A motor controller board in a robot hand has no air flow, so its heat must go into the aluminium frame behind it. Design what fills the gap. Positions are x across the hand and z toward the fingers.

- The board spans x −25 to 27 and z 32 to 61. The frame's flat face lies 0.8 mm behind it.
- A voltage converter sits along the board's edge at negative x, from about z 38 to 57. Six motor bridges lie across its upper part.
- The frame has open windows at x −13.8 to −1.8 and 1.8 to 12.8, up to z 48.4. Connectors stand in them.
- Bosses 4 mm across carry the board at (−22.3, 35), (−22.3, 58.6) and (18.3, 52).
- From z 62 up, the frame stands forward.
- It must insulate, take up uneven solder joints, and stay in place while the board is fitted.
- Quantity: 500 a year.

Solder joints and flatness vary, so the filler has to be soft. Self-adhesive silicone sheet 1 mm thick is squeezed to 0.8 mm, a fifth of its thickness. It must be a grade filled to conduct heat, with about 3 W/(m K): plain silicone has only about 0.2, and would keep the heat in the board. With a ceramic filler the sheet still insulates electrically, and it sticks to the frame before the board goes on.

The outline is one piece with two arms. A strip 9 mm wide runs down the edge under the converter, from z 56 to 38. A band from z 50 to 60.5 crosses the board under the bridges. It starts 1.6 mm above the windows, so the pad never hangs over an opening or meets a connector.

Steps in the outline keep 0.6 mm or more from the three bosses, because a pad caught under the board there would stop it from seating. Corners have a 1 mm radius. A flat shape like this is simply die-cut from sheet.

CAD program (CadQuery, mm):

```python
"""Thermal pad. Leads the heat of the converter and the motor bridges to the frame. Its x and y are the hand's x and z, and its face at z = 0 sticks to the frame"""

import cadquery as cq

THERMAL_PAD = [(-24, 38), (-15, 38), (-15, 50), (15.5, 50), (15.5, 55), (20.6, 55), (20.6, 60.5), (-19.5, 60.5), (-19.5, 56), (-24, 56)]  # x, z
THERMAL_PAD_R = 1
THERMAL_PAD_T = 1

pad = (
    cq.Workplane("XY")
    .polyline(THERMAL_PAD)
    .close()
    .extrude(THERMAL_PAD_T)
    .edges("|Z")
    .fillet(THERMAL_PAD_R)
)

result = pad
```
